Modules of 22.58 x 9.5 slide into a metal cage on a network card, and this piece closes the cage's underside, 0.7 above the board. Measured from the mouth, the cage's 0.25 side walls stand 22.88 apart inside and have notches 3.4 wide and 0.6 high at 8.6, 24, 32, 40 and 48, where this piece can pass under them to be joined outside; latches in the walls begin 2.1 above the floor's underside. A conductive foam strip presses up from the board between 50 and 53.5. A module the right way up halts at 54, but one that is upside down slips past those stops with up to 55 N behind it and must be caught before the connector at 54.8. The line needs 50,000 a year.

The floor is stamped from the same kind of strip as the walls, 0.25 stainless 304, so the two can be laser-welded. It is 22.88 wide and fills the space between the walls.

Five pairs of tabs, 3 wide, pass through the notches and turn up outside the walls. At 2.0 high they give a lap for the weld spots and stay just under the latches. The full width runs to 53, and the root of the rear lip, 21 wide, covers the last 0.5 of the foam.

The rear edge carries a lip, 21 wide and 2 high, whose front face stands at 54.2. A correct module stops before it; an inverted one meets it 0.6 short of the connector. With all 55 N at its tip, the lip's root sees 55 x 1.875 / 0.219 = 471 MPa, so the strip must be quarter hard, with a yield of 515 MPa.

The model, in FreeCAD:

```python
"""Cage floor."""

import math

import FreeCAD as App
import Part
from FreeCAD import Vector

PORT_W = 22.88
CAGE_T = 0.25
CAGE_FLOOR_L = 53
CAGE_SIDE = (PORT_W + CAGE_T) / 2
LAP_X, LAP_W, LAP_H = (8.6, 24, 32, 40, 48), 3, 2  # welded tabs of the floor
STOP_X = 54
LIP_X, LIP_W, LIP_H = STOP_X + 0.3, 21, 2  # the floor's lip stops the nose of a module that is upside down
LAP_Y = CAGE_SIDE + CAGE_T
BEND_IN, BEND_OUT = CAGE_T, 2 * CAGE_T  # radii of the bends


def bent_tab(start, outer, height, width):
    """Strip that runs along +X from start and bends up to its outer face."""
    inner = outer - CAGE_T
    bend_x = outer - BEND_OUT
    c = math.sqrt(0.5)

    def p(x, z):
        return Vector(x, -width / 2, z)

    edges = [
        Part.LineSegment(p(start, 0), p(bend_x, 0)),
        Part.Arc(p(bend_x, 0), p(bend_x + BEND_OUT * c, BEND_OUT * (1 - c)), p(outer, BEND_OUT)),
        Part.LineSegment(p(outer, BEND_OUT), p(outer, height)),
        Part.LineSegment(p(outer, height), p(inner, height)),
        Part.LineSegment(p(inner, height), p(inner, BEND_OUT)),
        Part.Arc(p(inner, BEND_OUT), p(bend_x + BEND_IN * c, BEND_OUT - BEND_IN * c), p(bend_x, CAGE_T)),
        Part.LineSegment(p(bend_x, CAGE_T), p(start, CAGE_T)),
        Part.LineSegment(p(start, CAGE_T), p(start, 0)),
    ]
    wire = Part.Wire([e.toShape() for e in edges])
    return Part.Face(wire).extrude(Vector(0, width, 0))


floor = Part.makeBox(CAGE_FLOOR_L, PORT_W, CAGE_T, Vector(0, -PORT_W / 2, 0))

lap_out = LAP_Y + CAGE_T / 2
lap = bent_tab(0, lap_out, LAP_H, LAP_W)
tabs = []
for x in LAP_X:
    for angle in (90, -90):
        tab = lap.copy()
        tab.rotate(Vector(0, 0, 0), Vector(0, 0, 1), angle)
        tab.translate(Vector(x, 0, 0))
        tabs.append(tab)

lip_out = LIP_X + CAGE_T / 2
lip = bent_tab(CAGE_FLOOR_L, lip_out, LIP_H, LIP_W)

result = floor.multiFuse(tabs + [lip]).removeSplitter()
Part.show(result)
```
